- Carries the winding of a 12-pole, 50 Hz generator and leads the magnets' flux round it. 1,500 a year.
- Datum: shaft axis and the core's mid-plane.
- Rotor: 98 across, 74 long, centred; running gap 1 mm. Each pole gives 1.23 mWb.
- Winding: 36 equal slots, each for 152 wires of 0.67 mm in a 0.25 mm paper liner. The wires are fed in from the bore, a few at a time, and a wedge then closes each slot.
- Housing: aluminium bore 160 H7, fitted hot; it runs at up to 93 °C and must still grip.
- A 4 × 4 × 40 key at 45° from a slot's centre line stands half in the core.
- Torque: 57 N m at worst.

Flux that alternates at 50 Hz calls for thin sheets: 0.5 mm M400-50A, stamped, stacked to 74 mm and welded. Six grooves 1.1 mm deep keep the welds below the outer face, which is then ground. They lie behind teeth, where the yoke is deepest.

The outside is 160.2 mm, a u6 fit, so that the housing still grips when warm. The bore is 100, for the 1 mm gap.

Teeth have parallel flanks 4.8 mm apart, so the slots widen outward and end in a round floor at radius 73.5. The copper, 152 × 0.353 = 54 mm², fills about half of the lined slot. Behind the floor, 6.6 mm of yoke carries half a pole's flux at 0.615 mWb / (6.6 × 74 mm²) = 1.3 T on average.

The slot's mouth is 2.4 mm wide: it passes the wires, and its tips hold the wedge. The keyway is 4.1 wide and 2.1 deep.

The model, in FreeCAD:

```python
"""Stator core."""

import math
import FreeCAD as App
import Part
from FreeCAD import Vector

CORE_D = 160
CORE_BORE = 100
CORE_L = 74
CORE_SHRINK = 0.2  # H7/u6: the housing goes on at 160 C, and grips up to 100 C
SLOTS, TOOTH_W, SLOT_MOUTH = 36, 4.8, 2.4
SLOT_LIP_R, SLOT_SHOULDER_R, SLOT_FLOOR_R = 50.8, 51.5, 73.5
SLOT_PITCH = 360 / SLOTS
SLOT_CENTRE_R = (SLOT_FLOOR_R + TOOTH_W / 2) / (1 + math.sin(math.pi / SLOTS))  # of the slot's round floor
WELD_GROOVES, WELD_GROOVE_R, WELD_GROOVE_DEPTH = 6, 3, 1
CORE_KEY, CORE_KEY_ANGLE = (4, 4, 40, 2), 45  # behind a tooth, and under one of the housing's cooling fins
CORE_KEYWAY_W = 4.1  # stamped

ORIGIN, AXIS = Vector(0, 0, 0), Vector(0, 0, 1)
BOTTOM = -CORE_L / 2


def slot_half_width(r):
    """The teeth have parallel flanks, so the slot widens outward."""
    half = math.radians(SLOT_PITCH / 2)
    return r * math.tan(half) - TOOTH_W / 2 / math.cos(half)


def slot_room():
    """The round-bottomed slot on +x, from its mouth in the bore outward."""
    half = math.radians(SLOT_PITCH / 2)
    radius = SLOT_FLOOR_R - SLOT_CENTRE_R
    x, y = SLOT_CENTRE_R - radius * math.sin(half), radius * math.cos(half)
    side = [
        (CORE_BORE / 2 - SLOT_MOUTH / 2, SLOT_MOUTH / 2),
        (SLOT_LIP_R, SLOT_MOUTH / 2),
        (SLOT_SHOULDER_R, slot_half_width(SLOT_SHOULDER_R)),
        (x, y),
    ]
    corners = [(r, -w) for r, w in side[::-1]] + side
    sides = Part.makePolygon([Vector(r, w, BOTTOM) for r, w in corners])
    floor = Part.Arc(
        Vector(x, y, BOTTOM),
        Vector(SLOT_CENTRE_R + radius, 0, BOTTOM),
        Vector(x, -y, BOTTOM),
    )
    outline = Part.Wire(sides.Edges + [floor.toShape()])
    return Part.Face(outline).extrude(Vector(0, 0, CORE_L))


outside = CORE_D + CORE_SHRINK

# The cylinder's seam falls in a weld groove
core = Part.makeCylinder(outside / 2, CORE_L, Vector(0, 0, BOTTOM)).rotated(ORIGIN, AXIS, SLOT_PITCH / 2)
core = core.cut(Part.makeCylinder(CORE_BORE / 2, CORE_L, Vector(0, 0, BOTTOM)))

slot = slot_room()
slots = [slot.rotated(ORIGIN, AXIS, i * SLOT_PITCH) for i in range(SLOTS)]

groove = Part.makeCylinder(
    WELD_GROOVE_R, CORE_L, Vector(CORE_D / 2 + WELD_GROOVE_R - WELD_GROOVE_DEPTH, 0, BOTTOM)
)
grooves = [
    groove.rotated(ORIGIN, AXIS, SLOT_PITCH / 2 + i * 360 / WELD_GROOVES)
    for i in range(WELD_GROOVES)
]

keyway = Part.makeBox(
    2 * CORE_KEY[3], CORE_KEYWAY_W, CORE_L,
    Vector(CORE_D / 2 - CORE_KEY[3], -CORE_KEYWAY_W / 2, BOTTOM),
).rotated(ORIGIN, AXIS, CORE_KEY_ANGLE)

result = core.cut(slots + grooves + [keyway])
Part.show(result)
```
